The fan-end shield closes a small electric motor and centres its rotor, which runs with an air gap of only 0.3 mm. Take z = 0 at the frame's end face, positive outward.

The frame has a 106 H7 bore, 22.5 mm deep to the stator core, and four M5 nuts on a 124 mm circle at top, bottom and sides. The coil head, 67 mm inside and 94 mm outside, reaches to z = -1.5.

The shaft's bearing is 17 x 40 x 12, starting at z = -4. Outside it lies a spring washer, 1 mm thick as fitted, pushing with 120 N. A 17 x 30 x 7 lip seal must keep hose water out.

The fan's back turns at z = 22. A sheet cowl, 138.5 mm inside, slips over the shield and is fixed by four radial M4 screws at z = 4, in line with the frame's nuts. They reach in to a radius of 65 mm. 6,000 a year.

With a 0.3 mm gap, the bearing must be true to the frame. The 105.96 mm register and the 40 mm seat are therefore turned in one chucking, from an A380 die casting.

The seat is 13 mm deep, for the bearing and its spring washer. The seal sits behind it against a 2 mm ledge, in a hub that ends at z = 19, 3 mm short of the fan. Inside, a hollow 103 mm across leaves about 4.5 mm round the coil head, and the end wall is 4.5 mm thick.

Four lugs reach a radius of 69.1 mm, just inside the cowl. Each takes an M5 screw and, from its outer face, a cowl screw. The M4 hole runs into the M5 hole and keeps 4.3 mm of thread. The cowl screw stops at 65 mm, 0.5 mm clear of the M5 screw.

The model, in FreeCAD:

```python
"""Rear shield."""

import math

import FreeCAD as App
import Part
from FreeCAD import Vector

DRAFT = 1.5
STOCK = 0.6
EDGE = 0.5
WALL = 4.5
SLIP = 0.04
LEAD_IN = 20
JACKET_LEAD = 1
CLEAR = {3: 3.4, 4: 4.5, 5: 5.5, 6: 6.6, 8: 9}
MOTOR_BEARING_D, MOTOR_BEARING_W = 40, 12
MOTOR_SEAL_D, MOTOR_SEAL_W = 30, 7
SEAL_LEDGE = 2
WAVE_WASHER_W = 1
CASE_HALF = 72
FLANGE_FACE = 23
STAGE_COVER_T = 11
HOUSING_LENGTH = 44
BODY_D = 114
SHIELD_LENGTH = 31
LUG_R = 69.1
LUG_W = 15
TIE_R = 62
SHIELD_SPIGOT = 4
SHIELD_ROOM_D = 103
REAR_T, REAR_LUG_T, REAR_HUB_END, REAR_SEAL_Z = 12, 10, 19, 10
FRAME_HALF = 57.5
STATOR_D = 106
COWL_X = 285
COWL_SCREW_Z = 15
STAGE_X = CASE_HALF + FLANGE_FACE
HOUSING_X = STAGE_X + STAGE_COVER_T
MOTOR_X = HOUSING_X + HOUSING_LENGTH
FRAME_X = MOTOR_X + SHIELD_LENGTH + FRAME_HALF
REAR_X = FRAME_X + FRAME_HALF
REAR_FLOOR = MOTOR_BEARING_W + WAVE_WASHER_W - SHIELD_SPIGOT
COWL_TAP_Z = COWL_X + COWL_SCREW_Z - REAR_X
ORIGIN = Vector(0, 0, 0)
Z_AXIS = Vector(0, 0, 1)


def spigot(d, tip, root, face_d):
    """Outline of a chamfered spigot and the face round it."""
    return [(d - 2 * EDGE, tip), (d, tip + math.copysign(EDGE, root - tip)), (d, root), (face_d, root)]


def seat(d, mouth, floor):
    """Outline of a chamfered bore."""
    return [(d + 2 * EDGE, mouth), (d, mouth + math.copysign(EDGE, floor - mouth)), (d, floor)]


def lead_in(d, mouth, floor, length):
    """Outline of a bore that takes rubber, with a shallow cone at its mouth."""
    return [(d + 2 * lean(length, LEAD_IN), mouth), (d, mouth + math.copysign(length, floor - mouth)), (d, floor)]


def sealed_seat(bearing_d, seal_d, mouth, floor, ledge, end):
    """Outline of a bearing's bore and, behind it, a seal's bore with the ledge that the seal is pressed against."""
    opening = seal_d - 2 * SEAL_LEDGE
    return [*seat(bearing_d, mouth, floor), *lead_in(seal_d, floor, ledge, JACKET_LEAD), (opening, ledge), (opening, end)]


def lean(depth, draft=DRAFT):
    """How far a drafted face falls away at this depth from the die's parting."""
    return abs(depth) * math.tan(math.radians(draft))


REAR_REGISTER = spigot(STATOR_D - SLIP, -SHIELD_SPIGOT, 0, BODY_D - 2 * lean(STOCK))
REAR_SEAT = sealed_seat(MOTOR_BEARING_D, MOTOR_SEAL_D, -SHIELD_SPIGOT, REAR_FLOOR, REAR_SEAL_Z + MOTOR_SEAL_W, REAR_HUB_END)


def revolved(outline):
    """Revolves (diameter, z) or (diameter, z, corner radius) points about z.

    The first and last points are square corners.
    """
    points = [Vector(p[0] / 2, 0, p[1]) for p in outline]
    edges = []
    last = points[-1]
    for i, corner in enumerate(points):
        if len(outline[i]) == 3:
            radius = outline[i][2]
            back = (points[i - 1] - corner).normalize()
            ahead = (points[i + 1] - corner).normalize()
            half = back.getAngle(ahead) / 2
            start = corner + back * (radius / math.tan(half))
            end = corner + ahead * (radius / math.tan(half))
            middle = corner + (back + ahead).normalize() * (radius / math.sin(half) - radius)
            edges.append(Part.LineSegment(last, start).toShape())
            edges.append(Part.Arc(start, middle, end).toShape())
            last = end
        else:
            edges.append(Part.LineSegment(last, corner).toShape())
            last = corner
    return Part.Face(Part.Wire(edges)).revolve(ORIGIN, Z_AXIS, 360)


def rear_shield_body():
    """The round body with its spigot, hub, bores and the room for the windings."""
    tip = -SHIELD_SPIGOT
    room_floor = REAR_T - WALL
    hub_d = MOTOR_SEAL_D + 2 * WALL
    bearing_boss_d = MOTOR_BEARING_D + 2 * WALL
    return revolved([
        *REAR_REGISTER,
        (BODY_D - 2 * lean(REAR_T + STOCK), REAR_T, WALL),
        (hub_d, REAR_T),
        (hub_d - 2 * lean(REAR_HUB_END - REAR_T), REAR_HUB_END, 1.5),
        *reversed(REAR_SEAT),
        (bearing_boss_d - 2 * lean(room_floor - tip), tip),
        (bearing_boss_d, room_floor),
        (SHIELD_ROOM_D - 2 * lean(room_floor - tip + STOCK), room_floor, 1),
        (SHIELD_ROOM_D - 2 * lean(STOCK), tip),
    ])


def rear_shield_lug():
    """The lug on +x, with its tie hole and the cowl's screw hole."""
    x = LUG_R - LUG_W  # inside the body's wall
    root = LUG_W / 2 - lean(STOCK)
    top = LUG_W / 2 - lean(REAR_LUG_T + STOCK)
    section = Part.makePolygon([
        Vector(x, -root, 0),
        Vector(x, root, 0),
        Vector(x, top, REAR_LUG_T),
        Vector(x, -top, REAR_LUG_T),
        Vector(x, -root, 0),
    ])
    lug = Part.Face(section).extrude(Vector(2 * LUG_W, 0, 0))

    # The cylinder's seam is turned away from the lug
    rim = Part.makeCylinder(LUG_R, BODY_D, Vector(0, 0, -BODY_D / 2)).rotated(ORIGIN, Z_AXIS, 180)
    lug = lug.common(rim)

    tie_hole = Part.makeCylinder(CLEAR[5] / 2, REAR_LUG_T + 2, Vector(TIE_R, 0, -1))
    cowl_hole = Part.makeCylinder(4 / 2, LUG_R - TIE_R + 1, Vector(TIE_R, 0, COWL_TAP_Z), Vector(1, 0, 0))
    return lug.cut(tie_hole).cut(cowl_hole)


lug = rear_shield_lug()
lugs = [lug.rotated(ORIGIN, Z_AXIS, 90 * k) for k in range(4)]
shield = rear_shield_body().multiFuse(lugs).removeSplitter()

result = shield
Part.show(result)
```
